- This piece props the steering column of a child's kart from the front.
- Datum: the point where the column's axis crosses the flat top of the frame's spine.
- Column: round, 25 mm across, leaning back 13° from square to the spine. The prop's axis meets the column's axis 92.5 mm up from the datum.
- Spine: 30 mm wide, straight, with a 1.5 mm wall. The prop's axis meets its top 129.4 mm ahead of the datum, on the centreline.
- Load: a 200 N rearward pull on the steering wheel, 260 mm above the spine. If this prop holds it alone, it sees about 800 N of tension.
- Welded into the frame and painted with it; 30,000 needed a year.

The two meeting points put the prop at 31° to the spine, 175 mm long on its axis. In tension, 800 N on a 20 x 1.5 mm tube (87 mm²) is only 9 MPa, so plain S235 will do. The diameter is chosen for the welds: 20 mm on a 30 mm spine leaves 5 mm on each side for a bead, and it's also narrower than the 25 mm column.

The lower end is sawn to a mitre that lies flat on the spine. At 31° the cut is 39 mm long, which spreads the pull along the spine's thin top wall. The upper end is notched to the column's 25 mm diameter, with a 0.1 mm gap for welding. There are no bends or holes.

The part in FreeCAD (millimetres):

```python
"""Front brace.

COLUMN_X, FOOT and HEIGHT are measured from the front axle, which lies 44.4 ahead of the brief's datum and 19 below it.
"""

from math import atan2, cos, degrees, hypot, radians, sin

import FreeCAD as App
import Part
from FreeCAD import Vector

FRONT_DROP = 9  # axle below the frame
TUBE = 20
WALL = 1.5
R = TUBE / 2
SADDLE_SHORT, WELD_GAP = 4, 0.1  # a notched tube ends short of its mate's axis
LEAN = radians(13)
COLUMN_X = 39
COLUMN_D = 25
FOOT, HEIGHT = -85, 121  # foot on the spine, height on the column

X, Y, Z = Vector(1, 0, 0), Vector(0, 1, 0), Vector(0, 0, 1)
ORIGIN = Vector(0, 0, 0)

# The brace runs from the column's axis down to the top of the spine
run = COLUMN_X * cos(LEAN) + HEIGHT * sin(LEAN) - FOOT
rise = HEIGHT * cos(LEAN) - COLUMN_X * sin(LEAN) - FRONT_DROP - R
length = hypot(run, rise)
slope = atan2(rise, run)

# The tube stands along z, with its column end at the origin
base = Vector(0, 0, SADDLE_SHORT)
tube = Part.makeCylinder(R, length + TUBE, base).cut(
    Part.makeCylinder(R - WALL, length + TUBE, base)
)

# Mitre at the foot, flat on the spine
mitre = Part.makeBox(2 * TUBE, 4 * TUBE, 4 * TUBE, Vector(0, -2 * TUBE, -2 * TUBE))
mitre = mitre.rotated(ORIGIN, Y, -degrees(slope)).translated(Vector(0, 0, length))

# Saddle around the leaning column
saddle = Part.makeCylinder(COLUMN_D / 2, 4 * TUBE, Vector(0, 0, -2 * TUBE))
saddle = saddle.rotated(ORIGIN, Z, 90)  # keeps the seam clear of the tube
saddle = saddle.rotated(ORIGIN, Y, 90 - degrees(slope + LEAN))
saddle = saddle.translated(Vector(0, 0, WELD_GAP))

result = tube.cut(mitre).cut(saddle)
Part.show(result)
```
